In a robot arm, two chains bend over a roller near the elbow, and this part is the roller's fixed axle. It spans two aluminium cheeks whose inner faces lie 26.6 mm either side of the arm's middle plane. An M4 screw comes through a 4.5 mm hole in each cheek. The roller turns on plain bushes of 10 mm bore. With a 0.5 mm washer at each end and its play, it needs the space from -22.05 to +6.05 mm, and it must be held there endwise. At peak the chains press it with 2.1 kN, half at -16 mm and half at 0. The arm works outdoors; 40 are built a year.

Bending decides the material. The cheek on the plus side carries 734 N, which makes 734 x 26.6 = 19.5 N m under the middle chain. On the 9.96 mm journal that is 200 MPa. Quenched and tempered 42CrMo4 yields at several times that and needs no heat treatment after turning. Bare, it would rust outdoors and its journal would wear the bushes, so the turned pin is blackened and kept oiled.

The journal runs from the minus end to +6.05, where the pin steps up to 13 mm. Roller and washers slide on from one side against this shoulder, and a 1 mm circlip in a groove shuts them in. The groove has the 1.1 mm width of DIN 471 and runs from -21.95 to -23.05, so that the clip, pushed against the outer flank, stops the roller at -22.05. In a groove 1.3 mm wide that began at -22.05, the roller could push the clip out to -22.35 and gain 0.3 mm of play. The thicker end also stiffens the longer free span.

The pin is 53.2 mm long, so it just fills the space between the cheeks. Both ends are tapped M4, 10.5 mm deep. The more loaded end carries 1,366 N. If friction lets it slip, it settles by up to 0.5 mm in the cheek's hole, and the screw then holds it with 156 MPa of shear.

The model, in FreeCAD:

```python
"""Elbow roller pin."""

import FreeCAD as App
import Part
from FreeCAD import Vector

LINK_W = 60
LINK_WALL = 3
TONGUE_GAP = 0.4
CHAIN_Y = (-16, 0)
ROLLER_WAY = 9
ROLLER_FLANGE_T = 1
ROLLER_BUSH = (10, 12, 12)
ROLLER_WASHER_T = 0.5
ROLLER_PIN_D = 13
ROLLER_ENDS = (CHAIN_Y[0] - ROLLER_WAY / 2 - ROLLER_FLANGE_T, CHAIN_Y[1] + ROLLER_WAY / 2 + ROLLER_FLANGE_T)
ROLLER_STOPS = (ROLLER_ENDS[0] - ROLLER_WASHER_T - 0.05, ROLLER_ENDS[1] + ROLLER_WASHER_T + 0.05)
PITCH = {2.5: 0.45, 3: 0.5, 4: 0.7, 5: 0.8, 6: 1, 8: 1.25, 12: 1, 22: 1.5}
CIRCLIP = {8: (7.6, 0.8, 0.9), 10: (9.6, 1, 1.1), 15: (14.3, 1, 1.1), 20: (19, 1.2, 1.3), 25: (23.9, 1.2, 1.3)}  # DIN 471: groove diameter, thickness, groove width
Z = Vector(0, 0, 1)


def turned(*corners):
    """Revolves (diameter, z) or (diameter, z, chamfer) about z."""
    points, profile = [Vector(c[0] / 2, 0, c[1]) for c in corners], []
    for k, corner in enumerate(corners):
        if len(corner) > 2:
            for j in (k - 1, k + 1):
                along = (points[j % len(points)] - points[k]).normalize()
                profile.append(points[k] + along * corner[2])
        else:
            profile.append(points[k])
    face = Part.Face(Part.makePolygon(profile + profile[:1]))
    return face.revolve(Vector(0, 0, 0), Z, 360)


def holes(shape, spots, way, diameter, depth):
    for spot in spots:
        shape = shape.cut(Part.makeCylinder(diameter / 2, depth, Vector(*spot), way))
    return shape


def tapped(shape, spots, way, size, depth):
    """Blind threads, with the tap drill two pitches deeper."""
    shape = holes(shape, spots, way, size, depth)
    return holes(shape, spots, way, round(size - PITCH[size], 1), depth + 2 * PITCH[size])


def clip_groove(shaft, z, way=1):
    """Profile corners of a DIN 471 groove whose near flank lies at z."""
    groove, _, width = CIRCLIP[shaft]
    return [(shaft, z), (groove, z), (groove, z + way * width), (shaft, z + way * width)][::way]


SIDES = (-1, 1)
TUBE_IN = LINK_W / 2 - LINK_WALL
TONGUE_OUT = TUBE_IN - TONGUE_GAP
half = TONGUE_OUT

journal, (clip, shoulder) = ROLLER_BUSH[0] - 0.04, ROLLER_STOPS
_, thickness, width = CIRCLIP[ROLLER_BUSH[0]]
groove = [(min(d, journal), z) for d, z in clip_groove(ROLLER_BUSH[0], clip + width - thickness, -1)]  # pushed against the outer flank, the circlip stops the roller at clip
part = turned((0, -half), (journal, -half, 0.4), *groove, (journal, shoulder), (ROLLER_PIN_D, shoulder), (ROLLER_PIN_D, half, 0.4), (0, half))
for s in SIDES:
    part = tapped(part, [(0, 0, s * half)], Vector(0, 0, -s), 4, 10.5)

result = part
Part.show(result)
```
